- Guides the pin of a plate that senses whether a gripper holds a part.
- Steel pin, 10 mm across, vertical, slides 10 mm up when a part touches the plate.
- Above: a fixed aluminium guide plate, 10 mm thick; two M4 countersunk screws come down through it, 11 mm each side of the pin.
- Below: a block fixed to the pin. At rest its top is 50 mm under the guide plate. It has a pocket 17 mm across and 10 mm deep round the pin, and must be stopped after 10 mm.
- The part pushes within 28 mm of the pin's axis, with up to 50 N.
- Side plates 48 mm apart. No lubrication.
- Annual need: 40.

A pin pushed off-centre jams in a short guide. I use the whole 50 mm down to the resting block: at a friction of 0.2 the pin would bind only if pushed more than 50 / (2 × 0.2) = 125 mm off its axis, and the part stays within 28.

Acetal runs dry on steel, so the bush is turned from one bar without a liner, with a 10.2 mm bore. The lowest 10 mm are a 16 mm nose that enters the block's pocket, so the full guide length costs no travel. The block then lands on the shoulder of the 32 mm body, which ends the stroke.

That body leaves 8 mm to each side plate and has room for two M4 threads beside the bore. They are 12 mm deep, because plastic threads are weak.

The part in build123d (millimetres):

```python
"""Guide bush."""

from math import radians, tan
from build123d import *

GUIDE_Z = -490
GUIDE_T = 10
SENSE_TRAVEL = 10
SENSE_Z = -575
SENSE_T = 10
PUCK = (56, 30, 25)
BUSH_SCREWS = [(11, 0), (-11, 0)]
PUCK_POCKET = 17
SENSE_PIN_L = GUIDE_Z + GUIDE_T - SENSE_Z - SENSE_T - PUCK[2] + SENSE_TRAVEL
BUSH_L = SENSE_PIN_L - GUIDE_T - SENSE_TRAVEL
GUIDE_BUSH = ([(PUCK_POCKET - 1, SENSE_TRAVEL), (32, BUSH_L - SENSE_TRAVEL)], [(10.2, BUSH_L)])  # the puck stops on its shoulder
PITCH = {3: 0.5, 4: 0.7, 5: 0.8, 6: 1, 8: 1.25, 10: 1.5, 12: 1.75, 16: 2}
UP = (0, 0, 1)
DOWN = (0, 0, -1)
ON_BASE = (Align.CENTER, Align.CENTER, Align.MIN)


def outline(*corners):
    """A flat outline through corners (x, y) or (x, y, radius)."""
    with BuildSketch(mode=Mode.PRIVATE) as sketch:
        points = [c[:2] for c in corners]
        area = sum(a[0] * b[1] - a[1] * b[0] for a, b in zip(points, points[1:] + points[:1]))
        Polygon(*(points if area > 0 else points[::-1]), align=None)
        for corner in corners:
            if len(corner) > 2:
                fillet(sketch.vertices().sort_by_distance(corner[:2])[0], corner[2])
    return sketch.sketch


def at(point, axis=UP):
    return Plane(origin=point, z_dir=axis).location


def bore(points, way, diameter, depth, blind=False):
    """Holes from the points along the way; a blind one ends in the drill's point."""
    with Locations(*(at(p, way) for p in points)):
        Cylinder(diameter / 2, depth, align=ON_BASE, mode=Mode.SUBTRACT)
        if blind:
            with Locations((0, 0, depth)):
                Cone(diameter / 2, 0, diameter / 2 / tan(radians(59)), align=ON_BASE, mode=Mode.SUBTRACT)


def tap(points, way, size, depth, pitch=None):
    """Blind tapped holes, drilled three pitches deeper than the thread."""
    pitch = pitch or PITCH[size]
    bore(points, way, size, depth)
    bore(points, way, round(size - pitch + 0.01, 1), depth + 3 * pitch, blind=True)


def contour(rows, inside=False):
    """(radius, z) along the rows of a turned piece. Ends and shoulders are chamfered, a thread to its root; grooves stay sharp."""
    out, points, z = -1 if inside else 1, [], 0
    radii = [d / 2 for d, _ in rows]
    step = lambda a, b: 9 if not 0 <= b < len(rows) else out * (radii[a] - radii[b])
    groove = lambda k: 0 < k < len(rows) - 1 and step(k, k - 1) < 0 and step(k, k + 1) < 0 and rows[k][1] <= 8
    for k, (r, (_, length)) in enumerate(zip(radii, rows)):
        edge = 1 if rows[k][1] > 10 and r > 15 and not inside else 0.5
        first, last = (0 if groove(n) or step(k, n) < 0.4 else min(edge, step(k, n)) for n in (k - 1, k + 1))
        points += [(r - out * first, z), (r, z + first), (r, z + length - last), (r - out * last, z + length)]
        z += length
    points = [(round(r, 4), round(z, 4)) for r, z in points]
    return [p for p, q in zip(points, [None, *points]) if p != q]


def length_of(turned):
    return sum(length for _, length in turned[0])


def turn(turned, root=0, edge=0):
    """Revolves the section of a turned piece about z; root is the radius at the foot of the shoulders that face up, edge that of its top rim."""
    outer = contour(turned[0])
    outer = [(*p, root) if root and a[1] == p[1] and a[0] - p[0] > 1.5 * root else p for a, p in zip([outer[0], *outer], outer)]
    if edge:
        outer[-2:] = [(outer[-2][0], outer[-1][1], edge)]
    inner = contour(turned[1], True) if turned[1] else [(0, 0), (0, length_of(turned))]
    revolve(Plane.XZ * outline(*outer, *reversed(inner)), Axis.Z)


with BuildPart() as p:
    turn(GUIDE_BUSH)
    tap([(x, y, length_of(GUIDE_BUSH)) for x, y in BUSH_SCREWS], DOWN, 4, 12)

result = p.part
```
